- Inside a vacuum pump's oil tank, two valves blow gas up through the oil. This part catches the spray and makes the gas take a long way to the outlet.
- Positions: L along the shaft from the housing's front face, A across from the shaft, H above the flat iron deck.
- Valve ports: L 84 and 153, A -18. Their flaps and stops stand about 8 mm high.
- Outlet: L 180, A -40, in the tank's roof.
- Two M4 holes in the deck: L 44 and 153, A +38. The deck ends at L 185.
- Oil stands at H 16 normally and H 6 at the lowest, and must flow back to the valves.
- Gas: up to 8.6 litres a second. Oil: about 70 °C.
- Room in the tank: A ±60, up to L 199 and H 40.
- Yearly need: 3,000.

Gas should leave far from the outlet, so I make a hood that is open at one end only. It starts at L 34, which is 146 mm from the outlet, and its closed end hangs at L 195, past the deck.

It is one piece of 1.5 mm DC01, laser cut and bent. Oil keeps it wet, so it needs no coating. The foot turns outward, and its two screws can be reached from above.

The roof lies at H 32, clear of the flap stops. Front and end skirts reach down to H 2. They dip 14 mm into the oil normally and 4 mm at the lowest level, while the gap under them lets oil return.

Above normal oil the open end is about 80 x 15 mm, so the gas leaves at 0.0086 / 0.0012 = 7 m/s. Reliefs at the two roof corners keep the bends from running into each other.

CAD program (OpenSCAD, mm):

```openscad
// Baffle. A hood over both valves and under the outlet. Its skirts dip into the oil, so that the gas leaves at the end far from the outlet.
// x runs along L from the open end at L 34, y along A from the screws at A +38, and z is H, up from the deck.

$fn = 96;

RECESS = 28;
DRIVE_T = 22;
HV_L = 110;
MIDDLE_T = 35;
LV_L = 28;
HV_AT = DRIVE_T - RECESS;
MIDDLE_AT = HV_AT + HV_L;
LV_AT = MIDDLE_AT + MIDDLE_T;
LV_MID = LV_AT + LV_L / 2;
BAFFLE_L = 160;
BAFFLE_W = 82;
BAFFLE_H = 32;
BAFFLE_FOOT = 20;
BAFFLE_SKIRT = 30;
BAFFLE_T = 1.5;
BEND_R = 1.5;
BAFFLE_Z = 40;
BAFFLE_NOSE = 1;
BAFFLE_RELIEF = 3;
BAFFLE_SCREWS = [10, LV_MID - HV_AT - BAFFLE_Z];

wall = -BAFFLE_FOOT / 2;
t = BAFFLE_T;
front = wall - BAFFLE_W;
middle = wall - BAFFLE_W / 2;
end = BAFFLE_L + BAFFLE_NOSE;
hem = BAFFLE_H - BAFFLE_SKIRT;
bend = BEND_R + t / 2;  // radius at the middle of the sheet
eps = 0.1;

function arc(c, r, from, to) =
    let (n = $fn / 4)
    [for (i = [0:n]) let (a = from + (to - from) * i / n) c + r * [cos(a), sin(a)]];

// Foot, wall, top and front skirt, seen along x
module hood_profile() {
    foot_c = [wall + bend, t / 2 + bend];
    wall_c = [wall - bend, BAFFLE_H - bend];
    front_c = [front + bend, BAFFLE_H - bend];
    polygon(concat(
        [[-wall, t]],
        arc(foot_c, BEND_R, 270, 180),
        arc(wall_c, BEND_R + t, 0, 90),
        arc(front_c, BEND_R + t, 90, 180),
        [[front - t / 2, hem], [front + t / 2, hem]],
        arc(front_c, BEND_R, 180, 90),
        arc(wall_c, BEND_R, 90, 0),
        arc(foot_c, BEND_R + t, 180, 270),
        [[-wall, 0]]
    ));
}

// Top and end skirt, seen along y
module end_profile() {
    c = [end - bend, BAFFLE_H - bend];
    polygon(concat(
        [[end - BAFFLE_RELIEF, BAFFLE_H + t / 2]],
        arc(c, BEND_R + t, 90, 0),
        [[end + t / 2, hem], [end - t / 2, hem]],
        arc(c, BEND_R, 0, 90),
        [[end - BAFFLE_RELIEF, BAFFLE_H - t / 2]]
    ));
}

difference() {
    union() {
        difference() {
            rotate([90, 0, 90])
                linear_extrude(BAFFLE_L)
                    hood_profile();
            // Corner reliefs
            for (y = [front, wall])
                translate([BAFFLE_L, y, BAFFLE_H])
                    cube([2 * BAFFLE_RELIEF - 2 * BAFFLE_NOSE, 2 * BAFFLE_RELIEF, 2 * BAFFLE_RELIEF], center = true);
        }
        translate([0, middle, 0])
            rotate([90, 0, 0])
                linear_extrude(BAFFLE_W - 2 * BAFFLE_RELIEF, center = true)
                    end_profile();
        translate([end - t / 2, front - t / 2, hem])
            cube([t, BAFFLE_W + t, BAFFLE_SKIRT - BAFFLE_RELIEF]);
    }
    for (s = BAFFLE_SCREWS)
        translate([s, 0, -eps])
            cylinder(r = 2.25, h = t + 2 * eps);
}
```
